- Draws air and liquid waste off the floor of a vacuum chamber into a valve in its wall.
- Valve: a horizontal hole, 5.8 mm diameter and 8 deep with a step at its end. Its axis is 25.6 mm above the floor.
- Must leave no more than 3 mm of liquid on the floor, yet never block against it.
- A rack plate, 9.5 mm thick, lies on the floor. Its notch is 50 mm wide and reaches 26 mm inward from the hole's mouth.
- A shelf may hang 35 mm above the floor.
- Passage: at least 7.1 mm².
- Pushed in and pulled out by hand, without tools, for cleaning.
- Methanol, acetonitrile, water; 5 to 40 °C.
- One in each product, 1,000 a year.

A bent piece of soft tubing does this without fittings. I choose LDPE, 6 mm outside with a 1 mm wall. It is 0.2 mm tight in the 5.8 mm hole, so it seals and holds by its own grip, 8 mm deep against the step. Its 4 mm bore gives 12.6 mm².

The tube runs straight for 4 mm, then turns down through a right angle. The bend's radius is 12 mm, two diameters, so the tube can be bent warm without kinking. The upright part comes 16 mm in from the hole's mouth. Its far side is at 19 mm, which leaves 7 mm to the end of the notch. The top of the tube is under 29 mm high and clears the shelf.

Its mouth ends 2 mm above the floor. The gap round the mouth is then π x 4 x 2 = 25 mm², twice the bore, so the floor doesn't throttle it.

The model, in CadQuery:

```python
"""Siphon. The origin is on the hole's axis, at its mouth; +Z runs into the valve and -Y is down."""

from math import cos, radians
import cadquery as cq

GLASS_FLOOR = 11
VALVE_H = 38
BASE_FLOOR = 5
WASTE_OFF = -2
SIPHON_D, SIPHON_WALL, SIPHON_R, SIPHON_GAP = 6, 1, 12, 2
SIPHON_GRIP = 8
SIPHON_OUT = 4
RACK_Z = BASE_FLOOR + GLASS_FLOOR
VALVE_Z = BASE_FLOOR + VALVE_H
WASTE_AT = (WASTE_OFF * cos(radians(45)),) * 2  # the hole lies off the valve's axis, across and down
SIPHON_DROP = VALVE_Z + WASTE_AT[1] - RACK_Z - SIPHON_GAP

path = (
    cq.Workplane("YZ")
    .moveTo(0, SIPHON_GRIP)
    .lineTo(0, -SIPHON_OUT)
    .tangentArcPoint((-SIPHON_R, -SIPHON_OUT - SIPHON_R), relative=False)
    .lineTo(-SIPHON_DROP, -SIPHON_OUT - SIPHON_R)
)

siphon = (
    cq.Workplane("XY")
    .workplane(offset=SIPHON_GRIP)
    .circle(SIPHON_D / 2)
    .circle(SIPHON_D / 2 - SIPHON_WALL)
    .sweep(path)
)

result = siphon
```
